The foam wing of a toy quadcopter hangs under four plastic rings. At each ring one small part has to hold the foam up against it.

Datum: the end face of the ring's screw boss, on its axis; x points away from the ring's centre, z up.
- Boss: 3.2 mm across, with a pilot hole for a 1.4 x 4 tapping screw (head 2.7 across, 1.15 high).
- Foam: underside at z -0.3, with a notch round the boss. Solid foam starts 1.9 mm from the axis outboard and to both sides.
- Ring lug: about 4 mm wide at this height, its face at x -3.0, reaching down to z -1.1.

In a drop the wing pulls down with 3 N at each ring. The foam must not be crushed by the screw, and the part must not swing round. Hands hold the craft here, so nothing sharp may stand out. Quantity: 400,000 a year.

Foam can't carry screw tension, so the clip has to bottom on the boss. Its flat top does so after squeezing the foam by 0.3 mm, which is enough to stop rattling.

The plate is 8.2 x 10 mm and 1 mm thick, set off outboard, where the foam is. It bears on 3.7 mm of foam beyond the notch and about 3 mm at each side. The inboard edge is straight and lies 0.4 mm from the ring's lug, so the lug stops the clip after about 12 degrees of turn, while the screw is driven and later.

Below the plate a round cup 1.3 mm deep hides the 1.15 mm screw head from fingers. With the head seated under the 1 mm plate, 3 mm of the screw enters the boss. The outboard corners are rounded to 4 mm. It is a simple PP moulding that opens at the plate.

The model, in OpenSCAD:

```openscad
// Wing clip.

$fn = 96;

WALL = 1.0;  // of clips and what screw heads bear on
DRAFT = 1;
CLIP_SIZE = [8.2, 10];
CLIP_CUP_D = 5.2;
CLIP_CUP_H = 1.3;
SCREW = [1.4, 4, 2.7, 1.15];  // thread, length, head across and high

eps = 0.01;

// The plate's outline, its corners rounded by 1 on the straight edge and by 4 opposite.
module plate() {
    left = -CLIP_CUP_D / 2;
    right = left + CLIP_SIZE[0];
    hull()
        for (side = [-1, 1]) {
            translate([right - 4, side * (CLIP_SIZE[1] / 2 - 4)]) circle(4);
            translate([left + 1, side * (CLIP_SIZE[1] / 2 - 1)]) circle(1);
        }
}

// A round post, d across at its top; it narrows downward by taper.
module post(h, d, taper = 0) {
    translate([0, 0, -h])
        cylinder(h = h, r1 = d / 2 - h * tan(taper), r2 = d / 2);
}

// Its straight edge lies beside the ring's lug, which stops it turning. z = 0 meets the boss.
module wing_clip() {
    difference() {
        union() {
            translate([0, 0, -WALL]) linear_extrude(WALL) plate();
            translate([0, 0, -WALL]) post(CLIP_CUP_H, CLIP_CUP_D - 0.1, DRAFT);
        }
        translate([0, 0, -WALL - CLIP_CUP_H - eps]) {
            cylinder(h = WALL + CLIP_CUP_H + 2 * eps, r = SCREW[0] / 2 + 0.1);
            cylinder(h = CLIP_CUP_H + eps, r = SCREW[2] / 2 + 0.2);
        }
    }
}

wing_clip();
```
